The outer panel of a UAV's wing needs a main spar between its skins, to carry bending from the panel to a splice at its inner end. Measured along the spar from that end, the skins' inner faces stand 46.8 mm apart at 0 and 30.7 at 1,328, where the spar must stop; ribs meet it from front and rear, the splice plate lies flat against its back over the first 97 mm, and a cable grommet that needs a 10 mm hole crosses it at 770. At 4 g the inner end sees 155 N m, falling to nothing at the tip, and 400 are needed a year for port and starboard wings together.

Bending wants metal close to both skins, and the splice wants a flat back. A channel gives both. I cut it from 1 mm 6061-T6 on the laser and bend two 20 mm flanges forward, with an inside radius of 2.5 mm so that the hard sheet does not crack.

At the inner end it is 46.5 mm high, with a section modulus of about 1,150 mm³: 155,000 / 1,150 = 135 MPa, against a yield near 276. It tapers to 30.4 mm at the tip and leaves a bond line under each skin.

Both flanges close in by the same 8 mm, so the spar is symmetrical about the middle of its web. Turned over, the same piece fits the other wing. The grommet hole lies on that middle line too, where bending stress is lowest.

CAD program (FreeCAD, mm):

```python
"""Outer spar."""

import FreeCAD as App
import Part
from FreeCAD import Vector
from math import atan2, cos, degrees, hypot, radians, sqrt

BOND = 0.12  # bond line
CHORD = 407
TIP_CHORD = 265
SWEEP_BACK = 100
PANEL = 1346
SKIN = 0.6
EDGE = 2 * SKIN + BOND
FOIL_NOSE = 0.035
FOIL_CROWN = 0.235
CREST = 0.281
SPAR_FLANGE, SPAR_AFT = 20, 12.6
SPAR_T, SPAR_R = (1.5, 1), (4, 2.5)  # inner and outer
LEAD_S = 770  # where the servo lead crosses the spar
GROMMET_HOLE = 10


def foil_top(chord, t, inset=0):
    way = Vector(-2 * t, FOIL_CROWN - 2 * FOIL_NOSE * t - 3 * FOIL_CROWN * t * t, 0).normalize()
    return Vector(-chord * t * t, EDGE + chord * (1 - t * t) * (FOIL_NOSE + FOIL_CROWN * t), 0) + Vector(-way.y, way.x, 0) * inset


def foil_height(chord, aft, inset=0):
    """The height of the upper face, that far behind the leading edge."""
    shift = foil_top(chord, sqrt(aft / chord), inset).x + aft
    return foil_top(chord, sqrt((aft + shift) / chord), inset).y


def station(s):
    """Leading edge and chord, that far along the outer panel."""
    return -SWEEP_BACK * s / PANEL, CHORD + (TIP_CHORD - CHORD) * s / PANEL


def spar_x(s):
    return station(s)[0] - CREST * station(s)[1] - SPAR_AFT


def spar_top(s):
    return foil_height(station(s)[1], CREST * station(s)[1], SKIN) - 0.16


SPAR_SWEEP = degrees(atan2(spar_x(0) - spar_x(PANEL), PANEL))
SPAR_FOOT = SKIN + BOND
SPAR_S = (3, 1330)


def channel(length, top, flange, thick, radius, taper=0):
    """A bent channel along y: its web's back on x = 0, its flanges forward. top is the height at y = 0; both flanges close in by taper."""
    def bar(inset):
        start = top / 2 - inset * hypot(1, taper / length)
        end = start - taper
        profile = Part.makePolygon([
            Vector(inset, 0, -start),
            Vector(inset, length, -end),
            Vector(inset, length, end),
            Vector(inset, 0, start),
            Vector(inset, 0, -start),
        ])
        solid = Part.Face(profile).extrude(Vector(flange, 0, 0))
        edges = [e for e in solid.Edges if e.Length > 0.9 * length and e.CenterOfMass.x < inset + 0.1]
        return solid.makeFillet(radius + thick - inset, edges)
    return bar(0).cut(bar(thick))


OUTER_SPAR_H, OUTER_SPAR_L = [spar_top(s) - SPAR_FOOT for s in SPAR_S], (SPAR_S[1] - SPAR_S[0]) / cos(radians(SPAR_SWEEP))
SPAR_TAPER = (OUTER_SPAR_H[0] - OUTER_SPAR_H[1]) / 2

spar = channel(OUTER_SPAR_L, OUTER_SPAR_H[0], SPAR_FLANGE, SPAR_T[1], SPAR_R[1], taper=SPAR_TAPER)
spar = spar.cut(Part.makeCylinder(GROMMET_HOLE / 2, 3, Vector(-1, LEAD_S, 0), Vector(1, 0, 0)))

result = spar
Part.show(result)
```
